To turn a robot's cutter head, a 17-tooth hardened pinion of module 1.5 and 20 degrees, 32 mm wide, drives a gear on a hollow shaft 47.25 mm away. The shaft offers a 41.94 mm seat 29.5 mm long behind a 45 mm shoulder, with a 12 mm wide key 28 mm long that stands 3 mm proud, and a lock nut behind. The gear passes 70 N m at a few turns a minute; in a tow its front face also presses with 3,900 N on a bronze flange of 45 to 57 mm diameter, greased and inside a dry body, and 20 are needed a year.

The centre distance fixes the teeth: 2 × 47.25 / 1.5 − 17 = 46. Width follows from the seat. At 30 mm the gear is 0.5 mm longer than the seat, so the nut really clamps it, and it stays within the pinion's width.

At the 69 mm pitch circle, 70 N m is 2,030 N, which bends the teeth at about 113 MPa. 42CrMo4 carries that without hardening; the pinion meets each tooth more often and is the hard one. The key presses on the bore's slot with about 70 MPa.

The front face is left flat, since it doubles as the thrust collar, but the key's slot breaks through it. The slot's corners reach a diameter of 50 mm, over the inner part of the bronze flange, and are drawn sharp: round the slot's edges on this face by 0.5 mm, or they scrape the bronze as the gear turns. The tooth roots lie at 65 mm, outside the bronze flange, and 3,900 N spreads to about 5 MPa on what the slot and the flange's own chamfers leave.

The blank is turned and bored in one chucking, so face and bore are square, then hobbed, broached and blackened.

CAD program (CadQuery, mm):

```python
"""Roll gear."""

import math
import cadquery as cq

ROLL_M = 1.5
ROLL_TEETH = 46
ROLL_GEAR_W = 30
GEAR_SEAT_D = 42
BACKLASH = 0.1


def polar(r, angle):
    return r * math.cos(math.radians(angle)), r * math.sin(math.radians(angle))


def gear_outline(module, teeth):
    """Involute teeth of 20 degrees, the first on +x."""
    pitch, involute = module * teeth / 2, lambda a: math.tan(a) - a
    base, root, tip = pitch * math.cos(math.radians(20)), pitch - 1.25 * module, pitch + module
    half = lambda r: math.degrees(math.pi / 2 / teeth - BACKLASH / 2 / pitch + involute(math.radians(20)) - involute(math.acos(min(base / r, 1))))
    radii = [root + (tip - root) * k / 5 for k in range(6)]
    outline = cq.Workplane("XY").moveTo(*polar(root, -half(root)))
    for a in (360 * k / teeth for k in range(teeth)):
        outline = (
            outline
            .spline([polar(r, a - half(r)) for r in radii[1:]], includeCurrent=True)
            .threePointArc(polar(tip, a), polar(tip, a + half(tip)))
            .spline([polar(r, a + half(r)) for r in radii[-2::-1]], includeCurrent=True)
            .threePointArc(polar(root, a + 180 / teeth), polar(root, a + 360 / teeth - half(root)))
        )
    return outline.close()


ROLL_KEY = (28, 12, 8)


def spur_gear(teeth, width, bore, key, key_top):
    r = bore / 2
    hole = (
        cq.Workplane("XZ")
        .polyline([(0, 0), (r + 0.4, 0), (r, 0.4), (r, width - 0.4), (r + 0.4, width), (0, width)])
        .close()
        .revolve(360, (0, 0, 0), (0, 1, 0))
    )
    keyway = cq.Workplane("XY").box(key_top, key, width, centered=(False, True, False))
    return gear_outline(ROLL_M, teeth).extrude(width).cut(hole).cut(keyway)


ROLL_KEYWAY = (ROLL_KEY[1], 24.3)

result = spur_gear(ROLL_TEETH, ROLL_GEAR_W, GEAR_SEAT_D, *ROLL_KEYWAY)
```
